In a lathe steady rest, each brass finger slides in a channel and is locked by a bolt through it. The same bolt is the fixed nut for the M4 screw that feeds the finger. Heights are from the channel floor.
- Channel: 14.1 mm wide, 10 mm deep; nothing may stand out of it.
- Finger: 7 mm thick, with a slot 8.5 mm wide along the channel. Each millimetre of bolt along the slot costs travel; 13 mm is the most available.
- Feed screw: along the slot, 3.5 mm above the floor, pushing back with up to 300 N.
- Frame: 8.2 mm hole, 12.7 mm of iron below the floor, then a 1.6 mm washer and an M8 nut 6.8 mm high.
- Nut torque: 10 N m, 25 N m when abused. Only the nut can be reached with a spanner.
- Oily, with chips about. 9,000 a year.

The feed thread has to cross the bolt where it is in full tension. Through a plain 8 mm shank it would leave about 20 mm². I give the bolt an oblong shoulder, 12 x 8.2 mm, which leaves 37 mm², as much as the M8 thread. At 10 N m the pull is 6.2 kN, or 170 MPa; at 25 N m it is 420 MPa. Hence 42CrMo4, hardened to 34 HRC.

The shoulder is 6.5 mm high, half a millimetre less than the finger, so the head always clamps brass. The head is 3 mm thick and fills the rest of the channel's depth. Its flats, 13.9 mm apart, bear on the channel walls and stop the bolt turning.

It is turned from bar, then milled, cross-drilled and tapped before hardening. A 0.4 mm fillet eases the step from shoulder to shank. The end stands 1.4 mm proud of the nut.

The part in CadQuery (millimetres):

```python
"""Lock bolt. Clamps the finger; its tapped cross hole is the nut of the adjusting screw.

z = 0 is the head's clamping face, 7 mm above the channel floor; +z points down through the floor, to the nut."""

import cadquery as cq

CHANNEL_W = 14.1
FINGER_T = 7
SLOT_W = 8.5  # passes a full M8 thread and clears the lock bolt's shoulder
SCREW_D = 4
ROOT_R = 0.4  # where the shoulder meets the shank
BOLT_D = 8
BOLT_CHAMFER = 0.9
LOCK_L = 29.5
SHOULDER_L, SHOULDER_W, SHOULDER_H = 12, SLOT_W - 0.3, FINGER_T - 0.5  # lies in the slot
HEAD_D, HEAD_W, HEAD_T = 18, CHANNEL_W - 0.2, 3  # the flats key it in the channel

head = (
    cq.Workplane("XY")
    .circle(HEAD_D / 2)
    .extrude(-HEAD_T)
    .intersect(cq.Workplane("XY").box(HEAD_D, HEAD_W, 2 * HEAD_T))
)

bolt = (
    cq.Workplane("XY")
    .circle(HEAD_D / 2)
    .extrude(SHOULDER_H)
    .union(cq.Workplane("XY").circle(BOLT_D / 2).extrude(LOCK_L))
    .edges("%CIRCLE")
    .edges(cq.selectors.RadiusNthSelector(0))
    .edges("<Z")
    .fillet(ROOT_R)
    .faces(">Z")
    .edges()
    .chamfer(BOLT_CHAMFER)
    .intersect(cq.Workplane("XY").slot2D(SHOULDER_L, SHOULDER_W).extrude(LOCK_L))
    .union(head)
)

cross_hole = (
    cq.Workplane("YZ")
    .center(0, FINGER_T / 2)
    .circle(SCREW_D / 2)  # tapped M4
    .extrude(SHOULDER_L, both=True)
)

result = bolt.cut(cross_hole)
```
